Inside each pole of a circuit breaker, this part passes the push of the handle's drum to a catch that closes the contacts. It engages a 1.32 mm eye in each of them: the drum's eye is 3.1 mm deep, the catch's goes through 4.3 mm, and with the breaker off their centres are 14.24 mm apart and the slack must already be taken up in the direction of thrust. Drum and catch present level faces, with a case wall 1.75 mm above them, and both turn as the handle swings 80°. It carries 30 N in compression for as long as the breaker is on; yearly need is 1.5 million.

Two turning eyes and a steady push of 30 N need only a wire bent to a U, with its ends as the hinge pins. I use 1.2 mm stainless spring wire, which leaves 0.06 mm of play all round in the eyes.

The legs stand 14.36 mm apart, 0.12 mm more than the eyes. They therefore already lie on the loaded sides, and no handle travel is lost in taking up slack.

Each leg reaches 4 mm from the middle of the straight run. That puts 3 mm in the eye, just short of the drum's 3.1 mm, and the run lies 0.4 mm above the moving faces and 0.15 mm under the wall.

The thrust acts beside the run. Taken halfway down the eye, it bends the wire with 30 x 2.5 = 75 Nmm, or 75 / 0.17 = 440 MPa, well within spring wire. The bends have an inside radius of 0.6 mm, so the legs are straight almost from the mouth of the eye.

The part in FreeCAD (millimetres):

```python
"""Link."""

import math

import FreeCAD as App
import Part
from FreeCAD import Vector

HEIGHT = 85
MIDDLE = HEIGHT / 2
AXLE = Vector(-57.5, MIDDLE, 0)
PIVOT = Vector(-49, 40, 0)
LEAN = -47
HOOK_L = 6.5
CATCH_L = 9


def turned(v, angle):
    return App.Rotation(Vector(0, 0, 1), angle).multVec(v)


CATCH_AT = turned(Vector(CATCH_L, -HOOK_L, 0), LEAN)
CATCH_EYE = Vector(-2.1, -2.4, 0)
PLAY = 0.06
LIFT = 10
CRANK = turned(Vector(3.3, 0, 0), 13)  # ends past dead centre, where the main spring holds the handle on
LINK_FROM, LINK_TO = AXLE + CRANK, PIVOT + CATCH_AT + turned(CATCH_EYE, LEAN - LIFT)
LINK = dict(wire=1.2, span=(LINK_TO - LINK_FROM).Length + 2 * PLAY, legs=(4, 4))  # its legs lie on the loaded sides of their eyes


def u_link(wire, span, legs):
    r = wire  # bend radius
    m = r * (1 - math.sqrt(0.5))  # middle of a bend, from its corner
    start, end = Vector(0, 0, -legs[0]), Vector(span, 0, -legs[1])
    a, b = Vector(0, 0, -r), Vector(r, 0, 0)
    c, d = Vector(span - r, 0, 0), Vector(span, 0, -r)
    path = Part.Wire([
        Part.LineSegment(start, a).toShape(),
        Part.Arc(a, Vector(m, 0, -m), b).toShape(),
        Part.LineSegment(b, c).toShape(),
        Part.Arc(c, Vector(span - m, 0, -m), d).toShape(),
        Part.LineSegment(d, end).toShape(),
    ])
    profile = Part.Wire([Part.makeCircle(wire / 2, start, Vector(0, 0, 1))])
    return path.makePipeShell([profile], True, False)


result = u_link(**LINK)
Part.show(result)
```
